Without control supply, one person winds the breaker's closing springs with a crank, through a worm. Please design the wheel that this worm drives.

The worm is steel, right-handed, with two starts, normal module 2.5, pitch diameter 25 mm and outside diameter 30 mm. Its axis crosses the wheel's at right angles, 37.5 mm away. Ten turns of the worm must give one of the wheel.

The wheel sits on a bought roller clutch with needle bearings: a thin drawn cup, 32 mm outside and 30 mm long, that takes its roundness from its seat. When the motor charges instead, the shaft turns inside the clutch and the wheel stands still.

Thrust faces beside the wheel are 30.4 mm apart, and the case leaves 59 mm across. These faces are the ends of the shaft's two bushes, which are 26 mm in outside diameter. The wheel passes on 28 N m at most, greased and indoors. We need 1,000 a year, one per breaker.

Ten to one with a two-start worm means 20 teeth. They lean by the worm's lead angle, asin(2 x 2.5/25) = 11.5 degrees. At that angle 20 teeth want a pitch circle of 51 mm, but the centre distance leaves 50, so they are cut 0.5 mm deeper.

The teeth slide under 28/0.025 = 1,100 N, so I use tin bronze against the steel worm. The blank is turned from tube, the clutch's seat is fine bored, and the teeth are hobbed from that seat so that both run true.

The hub is 30 mm long to hold the whole clutch, which leaves 0.2 mm at each end between the planes of the thrust faces. Its 5 mm wall keeps the thin cup round, and the 31.97 mm bore grips it. The teeth are only 20 mm wide: at the wheel's tip the worm reaches sqrt(15² - 10²) = 11 mm to either side, so wider teeth would hardly touch it. They are cut on a plain cylinder, so the end play doesn't disturb the mesh.

The hub's ends are rings from 32 to 42 mm in diameter, outside the clutch, so thrust faces of 26 mm would miss them by 3 mm all round. The worm pushes the wheel sideways with 1,100 x tan 11.5° = 220 N, friction adds to that, and the hub would rub on the case. I therefore ask the case's designer to make both bushes and their bores 40 mm in diameter instead of 26, with their faces still 30.4 mm apart. The hub then runs on the bushes, on a ring from 32 to 40 mm.

The model, in FreeCAD:

```python
"""Worm wheel."""

import FreeCAD as App
import Part
from FreeCAD import Vector
from math import acos, asin, atan2, cos, degrees, pi, radians, sin, tan

HUB_D = 42
WORM_MODULE = 2.5
WORM_TEETH = 20
WORM_STARTS = 2
WORM_PITCH_D = 25
WORM_HELIX = asin(WORM_MODULE * WORM_STARTS / WORM_PITCH_D)  # the module is the hob's, square to the teeth
WHEEL_BACKLASH = 0.16
CLUTCH_D = 32
PRESS = 0.03
WHEEL_CLUTCH_W, WORM_WHEEL_W = 30, 20  # HFL2530: a roller clutch between two needle bearings
CLUTCH_SEAT = CLUTCH_D - PRESS  # 32 P6, fine bored: the seat gives the thin cup its size


def polar(radius, angle):
    return Vector(radius * cos(radians(angle)), radius * sin(radians(angle)), 0)


def boss(diameter, start, end):
    """A cylinder along the x axis."""
    return Part.makeCylinder(diameter / 2, end - start, Vector(start, 0, 0), Vector(1, 0, 0))


m, teeth = WORM_MODULE, WORM_TEETH
r = m * teeth / 2
rolling, flank = r / cos(WORM_HELIX), atan2(tan(radians(20)), cos(WORM_HELIX))
base, root = rolling * cos(flank), r - 1.25 * m
thickness = pi * rolling / teeth - 2 * (rolling - r) * tan(flank) - WHEEL_BACKLASH
twist = degrees(WORM_WHEEL_W * tan(WORM_HELIX) / rolling)


def half_tooth(at):
    pressure = acos(min(base / at, 1))
    return degrees((thickness / 2 + 0.6 * (at == root)) / rolling + tan(flank) - flank - tan(pressure) + pressure)


edges = []
for k in range(teeth):
    middle = k * 360 / teeth - twist / 2
    up, down = [
        [polar(at, middle + side * half_tooth(at)) for at in (root, root + 1, base, r, r + m)]
        for side in (-1, 1)
    ]
    following = polar(root, middle + 360 / teeth - half_tooth(root))
    edges += [
        Part.makeLine(up[0], up[1]),
        Part.makeLine(up[1], up[2]),
        Part.Arc(up[2], up[3], up[4]).toShape(),
        Part.makeLine(up[4], down[4]),
        Part.Arc(down[4], down[3], down[2]).toShape(),
        Part.makeLine(down[2], down[1]),
        Part.makeLine(down[1], down[0]),
        Part.makeLine(down[0], following),
    ]
section = Part.Wire(edges)

# The section runs straight along the axis, and a helix turns it
spine = Part.Wire([Part.makeLine(Vector(0, 0, 0), Vector(0, 0, WORM_WHEEL_W))])
helix = Part.makeHelix(360 / twist * WORM_WHEEL_W, WORM_WHEEL_W, 1)
sweep = Part.BRepOffsetAPI.MakePipeShell(spine)
sweep.setAuxiliarySpine(helix, False, 0)
sweep.add(section)
sweep.build()
sweep.makeSolid()

# x, y, z of the sweep become y, z, x of the wheel
place = App.Placement(Vector(-WORM_WHEEL_W / 2, 0, 0), App.Rotation(Vector(1, 1, 1), 120))
wheel = sweep.shape().transformed(place.toMatrix())
wheel = wheel.fuse(boss(HUB_D, -WHEEL_CLUTCH_W / 2, WHEEL_CLUTCH_W / 2))
wheel = wheel.cut(boss(CLUTCH_SEAT, -WHEEL_CLUTCH_W, WHEEL_CLUTCH_W))

result = wheel
Part.show(result)
```
